Chips and coolant must be kept out of a chuck's wedge mechanism while bar up to the draw tube's 52 mm bore passes through, and this piece closes the centre of the face and lines the hole; it comes off whenever the tube connection is reset. With the centre of the chuck's face as datum, the seat is a recess 83 mm across and 6.2 mm deep around a 61 mm hole, with four M5 threads on 71 mm at 60, 120, 240 and 300 degrees from the jaw line; two jaws come within 34.7 mm of the axis above 6.5 mm depth and within 28.2 mm below it. A moving wedge with a 56 mm bore has its front edge between 20 and 36 mm deep, and a nut fills the space from 43.5 mm deep. We need 600 a year.

A disc with a sleeve does both jobs in one piece. It carries no working load, so C45 hollow bar is enough, turned, milled and blackened.

The sleeve is 52 mm inside and 55.5 mm outside, a wall of 1.75 mm that must be finished with light cuts. It runs 0.25 mm a side inside the wedge's bore. It ends 43 mm deep, 0.5 mm short of the nut, and so still overlaps the wedge by 7 mm when that is right back.

The disc fills the recess's 6.2 mm depth and is 82.8 mm across, an easy fit for frequent removal. Two flats 67 mm apart leave 1.2 mm to the jaws when closed. The jaws' lower ends pass under the disc with 0.3 mm to spare.

The screws are M5 x 8 with button heads to ISO 7380, 2.75 mm high. The heads sit in counterbores 3.5 mm deep, below the face, where chips and work cannot catch them; an ordinary socket cap head, 5 mm high, would stand 1.5 mm proud.

The model, in build123d:

```python
"""Cover."""

from math import cos, radians, sin
from build123d import *

edge = 0.5  # broken edges
slip = 0.1
CLEARANCE = {5: 5.5, 6: 6.6, 8: 9, 12: 13.5}
stop_angles = (60, 120, 240, 300)
bore_d, cover_d, cover_flats, cover_t = 52, 83, 67, 6.2
cover_circle, cover_angles, cover_m, cover_cbore, cover_cbore_depth = 71, stop_angles, 5, 10, 3.5
sleeve_d = 55.5
cover_l = 43
MID = Align.CENTER
MAX = Align.MAX
DOWN = (MID, MID, MAX)


def on_circle(d, angles):
    return [(d / 2 * cos(radians(a)), d / 2 * sin(radians(a))) for a in angles]


def turned(*profile):
    with BuildPart(mode=Mode.PRIVATE) as part:
        with BuildSketch(Plane.XZ):
            Polygon(*profile, align=None)
        revolve(axis=Axis.Z)
    return part.part


r, bore, sleeve = cover_d / 2 - slip, bore_d / 2, sleeve_d / 2
with BuildPart() as cover:
    add(turned((bore + 2 * edge, 0), (r, 0), (r, edge - cover_t), (r - edge, -cover_t), (sleeve, -cover_t),
               (sleeve, edge - cover_l), (sleeve - edge, -cover_l), (bore + edge, -cover_l), (bore, edge - cover_l),
               (bore, -2 * edge)))
    Box(cover_flats, cover_d, cover_l, align=DOWN, mode=Mode.INTERSECT)  # flats for the master jaws
    with Locations(*on_circle(cover_circle, cover_angles)):
        CounterBoreHole(CLEARANCE[cover_m] / 2, cover_cbore / 2, cover_cbore_depth)

result = cover.part
```
